A drone's camera ball, about 0.15 kg, tilts between a motor on one side and a 6803 ball bearing (17 x 26 x 5 mm) on the other. This part carries the bearing's inner ring from the fork's printed arm, whose wall is 8 mm thick with an 18 mm hole. The bearing lies 13 to 18 mm inward from the wall's outer face. That face sits in a 34 mm bore and has three M2 threads evenly spaced on a 27 mm circle. The screw in one of them is longer: it passes through the wall, and its tip runs in a groove in the ball's side and stops the tilt against the motor's peak of 0.08 N m. The printed hole can't be trusted to line up with the motor, the ball's width varies, and the camera's lead with its plug passes through the middle. Make 120 a year.

The ball's weight puts under 1 N on the stub. When the motor drives the ball against its stop, 0.08 N m at 13.5 mm adds about 6 N. Together they bend the journal at under 1 MPa, so alignment decides the shape. I turn the stub from 6061, its seat and flange face on one axis.

The bearing, not the printed hole, sets its position. The 17 mm journal has 0.5 mm all round in the 18 mm hole, and the flange's three holes are 2.9 mm for M2 screws. The stub can therefore shift by 0.45 mm until it has found the bearing, and is then screwed tight. The flange, 33 mm across and 1.5 mm thick, leaves 0.5 mm in its bore for this.

The journal is turned to 16.988 mm, a sliding fit, so the bearing can move along it when the ball's width varies. At 18.5 mm it reaches past the bearing's far side by the length of its lead-in chamfer.

A 13 mm bore passes the lead and its plug.

The part in FreeCAD (millimetres):

```python
"""Idler stub. It floats on the fork until its screws are tightened, and so lines up with the bearing in the ball."""

import math
import FreeCAD as App
import Part
from FreeCAD import Vector

CLEAR = {2: 2.4, 2.5: 2.9, 3: 3.4, 4: 4.5}
LEAD_IN = 0.5
TILT_VIEW, BODY_PITCH = (-30, 90), 30  # the camera keeps its view while the aircraft pitches so far
TILT_RANGE = (TILT_VIEW[0] - BODY_PITCH, TILT_VIEW[1] + BODY_PITCH)
TILT_STOP_R = 13.5
BALL_SIDE = 3
DRUM_GAP = 0.8
IDLER = (17, 26, 5)
IDLER_WALL = 8
SLEEVE_LIP = (23, 1.2)
STUB_L, STUB_SEAT_D = DRUM_GAP + IDLER_WALL + BALL_SIDE + SLEEVE_LIP[1] + IDLER[2] + LEAD_IN, IDLER[0] - 0.012  # seat g6: the bearing floats along it
STUB = [(6.5, -1.5), (16.5, -1.5), (16.5, 0), (STUB_SEAT_D / 2, 0), (STUB_SEAT_D / 2, STUB_L - LEAD_IN), (STUB_SEAT_D / 2 - LEAD_IN, STUB_L), (6.5, STUB_L)]
DOWN = Vector(0, 0, -1)


def polar(r, angle, t=0):
    """The point r along a direction and t to the left of it."""
    c, s = math.cos(math.radians(angle)), math.sin(math.radians(angle))
    return (r * c - t * s, r * s + t * c)


def at_z(points, z):
    return [Vector(x, y, z) for x, y in points]


def drill(shape, d, places, way, depth):
    return shape.cut([Part.makeCylinder(d / 2, depth, p, way) for p in places])


def spin(profile):
    """Revolves corners (radius, height) about the Z axis."""
    points = [Vector(r, 0, z) for r, z in profile]
    face = Part.Face(Part.makePolygon(points + points[:1]))
    return face.revolve(Vector(0, 0, 0), Vector(0, 0, 1), 360)


STUB_ANGLES = [sum(TILT_RANGE) / 2 + 120 * k for k in range(3)]
STUB_SCREWS = [polar(TILT_STOP_R, a) for a in STUB_ANGLES]  # the first is longer, and runs in the ball's groove

stub = spin(STUB)
stub = drill(stub, CLEAR[2.5], at_z(STUB_SCREWS, 0), DOWN, -STUB[0][1])

result = stub.removeSplitter()
Part.show(result)
```
